This beam presses a heat sealer's upper jaw down. Datum: middle of its underside; x right, y rear, z up, in mm.

Two 16 mm rods at x ±133 pull it, and enter 5 mm from below. The jaw's holder, 206 x 36 x 12, lies against the underside, with M6 threads at x 0, ±47, ±94 and 4 mm dowels standing up 5 mm at x -23.5, 80. For levelling, either end of it must go down up to 0.2, set from above.

Guards of 1.5 sheet hang front and rear by M5 at x 0, ±125, z 7.5; the front one wraps the ends, 300 apart. They ride in fixed channels, 44 wide inside, which end 29 below the beam's underside when the jaws are shut. Two 4 mm lead rods hang at x ±109, y -15; M4 earth at x 109, y 13.

The seam pushes up with 853 N over 200 mm. Wiped with alcohol; 300 a year.

The rods pull at the ends while the seam pushes up between them. The moment in the middle is 853 / 2 x (133 - 50) = 35,400 N·mm. A 38 x 20 mm section, less the 11 mm counterbore there, sees 35,400 / (27 x 20² / 6) = 20 MPa. With its guards the beam is 41 mm wide, which leaves 1.5 mm on each side in the channels. The heads of the guards' screws stand further out, but stay above the channels.

It is sawn from 40 x 20 bright flat S235, 298 mm long to fit inside the front guard, milled to 38 mm wide, and machined from both faces. The guards' M5 holes are drilled and tapped from the front and rear. Recesses 16 mm wide and 5 mm deep locate the rods, and all screw heads on top are sunk.

Five M6 screws draw the holder flat against the underside. For levelling, two M12 jack screws stand at x ±70.5, midway between the outer pull screws: ease those, and a jack screw pushes that end down.

Satin chrome stands the wiping; seats and threads are masked.

The model, in OpenSCAD:

```openscad
// Crossbeam.

$fn = 96;
eps = 0.01;

PITCH = [[3, 0.5], [4, 0.7], [5, 0.8], [6, 1], [8, 1.25], [10, 1.5], [12, 1.75]];
CLEAR = [[3, 3.4], [4, 4.5], [5, 5.5], [6, 6.6], [8, 9], [10, 11]];
HEAD_BORE = [[4, 7.4], [5, 10], [6, 11], [8, 15]];  // counterbores for ISO 4762 heads
SIDES = [-1, 1];
CORNER = 1;  // chamfers on upright corners
EDGE = 0.5;  // chamfers on the mouths of seats
MICA_T = 3;
UPPER_PLIES = 3;
UPPER_MICA_T = UPPER_PLIES * MICA_T;
UPPER_HOLDER_T = 12;
DOWEL_PILOT = 3.8;
DOWEL_FREE = 4.03;
DOWEL_SPOTS = [[-23.5, 0], [80, 0]];
UPPER_DOWEL_L = 30;
DOWEL_IN_JAW = 4;
BEAM_DOWEL_SEAT = UPPER_DOWEL_L - DOWEL_IN_JAW - UPPER_MICA_T - UPPER_HOLDER_T + 1;
REAMER_RUN_OUT = 0.6;  // a dowel's seat is drilled so much deeper than it is reamed
BEAM_L = 298;
BEAM_W = 38;
BEAM_H = 20;
PULL_XS = [-94, -47, 0, 47, 94];  // these screws draw the holder flat against the beam, with 5 N m
PULL_SINK = 11.1;
JACK_XS = [-70.5, 70.5];
JACK_D = 12;
GUARD_SCREW_XS = [-125, 0, 125];
GUARD_SCREW_DOWN = 12.5;
GUARD_THREAD = 8;
BEAM_EARTH = [109, 13];  // in its underside
ROD_X = 133;
ROD_SINK = 8.5;
ROD_D = 16;
ROD_SPIGOT = 5;
LEAD_ROD_X = 109;
LEAD_ROD_Y = -15;
LEAD_ROD_D = 4;
LEAD_ROD_IN = 8;
LEAD_ROD_TAPPED = LEAD_ROD_IN + 2;
DOWN = [180, 0, 0];

function tap_drill(d) = round(10 * (d - lookup(d, PITCH))) / 10;

// A blind hole is drilled three pitches deeper than its thread.
function pilot_depth(d, depth) = depth + 3 * lookup(d, PITCH);

// Holes go down from z = 0.
module bore(d, depth) {
    translate([0, 0, -depth])
        cylinder(d = d, h = depth + eps);
}

module counterbore(d, depth, sink_d, sink) {
    bore(d, depth);
    bore(sink_d, sink);
}

module blind_thread(d, depth) {
    counterbore(tap_drill(d), pilot_depth(d, depth), d, depth);
}

module dowel_seat(depth) {
    counterbore(DOWEL_PILOT, depth + REAMER_RUN_OUT, DOWEL_FREE, depth);
}

// An H7 bore with a lead-in.
module seat(d, depth) {
    bore(d, depth);
    translate([0, 0, -EDGE])
        cylinder(r1 = d / 2, r2 = d / 2 + EDGE + eps, h = EDGE + eps);
}

// Recesses that locate both guide rods in the face at z = 0, and their screws from the other face.
module rod_seats(height) {
    for (s = SIDES)
        translate([s * ROD_X, 0, 0]) {
            rotate(DOWN)
                seat(ROD_D, ROD_SPIGOT);
            translate([0, 0, height])
                counterbore(lookup(8, CLEAR), height + eps, lookup(8, HEAD_BORE), ROD_SINK);
        }
}

// A block with chamfered upright corners.
module block(x, y, z) {
    linear_extrude(z)
        hull() {
            square([x, y - 2 * CORNER], center = true);
            square([x - 2 * CORNER, y], center = true);
        }
}

BEAM_THREADS = [for (s = SIDES) [s * LEAD_ROD_X, LEAD_ROD_Y], BEAM_EARTH];

module beam() {
    difference() {
        block(BEAM_L, BEAM_W, BEAM_H);
        rod_seats(BEAM_H);
        for (x = PULL_XS)
            translate([x, 0, BEAM_H])
                counterbore(lookup(6, CLEAR), BEAM_H + eps, lookup(6, HEAD_BORE), PULL_SINK);
        for (x = JACK_XS)
            translate([x, 0, BEAM_H])
                bore(JACK_D, BEAM_H + eps);
        for (p = DOWEL_SPOTS)
            translate(p)
                rotate(DOWN)
                    dowel_seat(BEAM_DOWEL_SEAT);
        for (x = GUARD_SCREW_XS, s = SIDES)
            translate([x, s * BEAM_W / 2, BEAM_H - GUARD_SCREW_DOWN])
                rotate([-90 * s, 0, 0])
                    blind_thread(5, GUARD_THREAD);
        for (p = BEAM_THREADS)
            translate(p)
                rotate(DOWN)
                    blind_thread(LEAD_ROD_D, LEAD_ROD_TAPPED);
    }
}

beam();
```
